This plate closes the base of an XY wafer table from below and locates a die ejector. Datum: plate centre, x away from the loader.

- Two walls, 396 long and 10 thick, stand on it at y = ±135. Their lower edges have M5 threads at x = 0, ±94, ±188 and 4 mm pins at x = ±120.
- The host's M5 screws enter the same walls from below at x = ±150.
- The host's 6 mm pins stand at (−170, −34) and (90, −34).
- Ejector at (−37.5, −34): 50 spigot, M5 on a 70 square, 5 mm pins 90 apart along x.
- A straight driver, 9 mm across, must reach screws above at x = −72 ± 7.5 and 57 ± 7.5, y = ±110 ± 10.
- A drag chain 30 wide lies along y = 166 from x = −65 to 106; its end is held by M3 screws at x = 84 and 93.
- It sits flat on the host. The table weighs 20 kg.
- 20 a year.

The plate has to tie ejector, walls and host pins to one another, so their holes matter more than its strength; the table's weight goes down through the walls.

I mill it from 8 mm 6061-T6 plate, faced on both sides to 7 mm, and anodise it. The ejector's seat and the host's pin holes are cut in one set-up. An M5 countersink takes 2.85 mm of the thickness, which leaves 4.15 mm under the head and nothing proud below.

The body is 396 × 334 mm. Only the chain needs more width, so a tongue from x = −90 to 115 runs out to y = 184, 3 mm past the chain. Its inner corners have a 7 mm radius.

Each pair of wall pins and the host's pair gets one round hole and one slot, so small pitch errors don't jam. Sixteen 10 mm holes let the driver through.

The model, in build123d:

```python
"""Floor plate."""

from typing import NamedTuple
from build123d import *

y_range = (0, 205)
x_range = (-95, 107)
stage_x, stage_y = -140, -40  # centre of the aperture as the table stands
pick_x, pick_y = stage_x + sum(y_range) / 2, stage_y + sum(x_range) / 2
lead_in = 0.4
tight, easy = -0.02, 0.02  # under- and oversize reamers: a pin is pressed into one piece and slips into the other
slot_play, slot_slack = 0.05, 2  # of two pins far apart, the second stands in a slot along x
base_l = 396
box_w = 280
floor_w = 334
floor_t = 7
wall_t = 10
ejector_bore, ejector_screws, ejector_dowels = 50, 70, 90  # its seat on the floor plate
host_screw_x, host_dowel_x = (-150, 150), (-170, 90)  # four M5 from below into the walls, and two 6 mm pins in line with the ejector
tray_x, tray_y = (-90, 115), 184  # the floor plate carries the Y drag chain
corner_r = 7
wall_y = (box_w - wall_t) / 2
wall_screw_x = (-188, -94, 0, 94, 188)
floor_dowel_x = (-120, 120)
block_holes = (15, 20)
y_rail_y = (-110, 110)
y_block_x = (-72, 57)
chain_y = 166
chain_fixed_x = 65
PITCH = {3: 0.5, 4: 0.7, 5: 0.8, 6: 1, 8: 1.25}
CLEAR = {3: 3.4, 4: 4.5, 5: 5.5, 8: 9}
COUNTERBORE = {3: 6, 4: 7.5, 8: 18}
SUNK_HEAD = {3: 6.72, 4: 8.96, 5: 11.2}
UP = (0, 0, 1)
DOWN = (0, 0, -1)
RIGHT = (1, 0, 0)
ON, UNDER = (Align.CENTER, Align.CENTER, Align.MIN), (Align.CENTER, Align.CENTER, Align.MAX)


class Holes(NamedTuple):
    """Like holes that open toward `out`: plain, tapped, reamed, slotted, counterbored or countersunk."""
    kind: str
    d: float
    at: list
    out: tuple
    depth: float
    blind: bool = False
    sink: float = 0

    def seats(self, lift=0):
        """Where the screws bear, or the pins start."""
        return [Plane(p, z_dir=self.out).offset(lift - self.sink).location for p in self.at]


def grid(xs, ys, z):
    return [(x, y, z) for x in xs for y in ys]


def both(v, about=0):
    return about - v, about + v


def at_z(points, z):
    return [(x, y, z) for x, y, _ in points]


def locate(d, at, out, depth, blind=False):
    """For a pair of pins: a reamed hole at the first place and a slot at the second."""
    return [Holes("reamed", d + easy, at[:1], out, depth, blind), Holes("slotted", d + slot_play, at[1:], out, depth, blind)]


def drill(*groups):
    """Cuts the holes into the part that is being built."""
    for h in groups:
        if h.kind == "slotted":
            with BuildSketch(*[Plane(p, RIGHT, h.out) for p in h.at]) as slots:
                SlotCenterToCenter(slot_slack, h.d)
            extrude(slots.sketch, -h.depth, mode=Mode.SUBTRACT)
            with BuildSketch(*[Plane(p, RIGHT, h.out) for p in h.at]) as mouths:
                SlotCenterToCenter(slot_slack, h.d + 2 * lead_in)
            extrude(mouths.sketch, -lead_in, taper=45, mode=Mode.SUBTRACT)
            continue
        with Locations(*[Plane(p, z_dir=h.out).location for p in h.at]):
            if h.kind == "counterbored":
                Cylinder(CLEAR[h.d] / 2, h.depth, align=UNDER, mode=Mode.SUBTRACT)
                Cylinder(COUNTERBORE[h.d] / 2, h.sink, align=UNDER, mode=Mode.SUBTRACT)
            elif h.kind == "countersunk":
                Cylinder(CLEAR[h.d] / 2, h.depth, align=UNDER, mode=Mode.SUBTRACT)
                Cone(1, SUNK_HEAD[h.d] / 2, SUNK_HEAD[h.d] / 2 - 1, align=UNDER, mode=Mode.SUBTRACT)
            else:
                Cylinder(h.d / 2, h.depth, align=UNDER, mode=Mode.SUBTRACT)
            if h.kind == "reamed":
                Cone(h.d / 2 - lead_in, h.d / 2 + lead_in, 2 * lead_in, align=UNDER, mode=Mode.SUBTRACT)
            if h.kind == "reamed" and h.blind:
                Cylinder(round(h.d) / 2 - 0.1, h.depth + 0.6, align=UNDER, mode=Mode.SUBTRACT)
            if h.kind == "tapped" and h.blind:
                Cylinder((h.d - PITCH[h.d]) / 2, h.depth + 2 * PITCH[h.d], align=UNDER, mode=Mode.SUBTRACT)


def outline(points, rounded=(), r=corner_r, plane=Plane.XY):
    """A polygon, with the corners of the given numbers rounded."""
    with BuildSketch(plane) as sketch:
        with BuildLine():
            Polyline(*points, close=True)
        make_face()
        if rounded:
            fillet([sketch.vertices().sort_by_distance((*points[k], 0))[0] for k in rounded], r)
    return sketch.sketch


wall_screws = grid(wall_screw_x, both(wall_y), 0)
floor_screws = Holes("countersunk", 5, wall_screws, DOWN, floor_t)
y_block_screw_at = [p for x in y_block_x for y in y_rail_y for p in grid(both(block_holes[0] / 2, x), both(block_holes[1] / 2, y), 0)]
chain_screw_off = (19, 28)
floor_holes = [
    floor_screws,
    *[h for y in both(wall_y) for h in locate(4, grid(floor_dowel_x, [y], floor_t), UP, floor_t)],
    Holes("plain", CLEAR[5], grid(host_screw_x, both(wall_y), floor_t), UP, floor_t),
    *locate(6, grid(host_dowel_x, [pick_y], 0), DOWN, floor_t),
    Holes("tapped", 5, grid(both(ejector_screws / 2, pick_x), both(ejector_screws / 2, pick_y), floor_t), UP, floor_t),
    Holes("reamed", 5 + tight, grid(both(ejector_dowels / 2, pick_x), [pick_y], floor_t), UP, floor_t),
    Holes("plain", 10, at_z(y_block_screw_at, floor_t), UP, floor_t),  # a straight driver reaches the Y blocks' screws through these
    Holes("tapped", 3, grid([chain_fixed_x + x for x in chain_screw_off], [chain_y], floor_t), UP, floor_t),
]

(x0, x1), (y0, y1), (left, right) = both(base_l / 2), both(floor_w / 2), tray_x
with BuildPart() as plate:
    extrude(outline([(x0, y0), (x1, y0), (x1, y1), (right, y1), (right, tray_y), (left, tray_y), (left, y1), (x0, y1)], (3, 6)), floor_t)
    with Locations((pick_x, pick_y)):
        Cylinder(ejector_bore / 2, floor_t, align=ON, mode=Mode.SUBTRACT)
    drill(*floor_holes)

result = plate.part
```
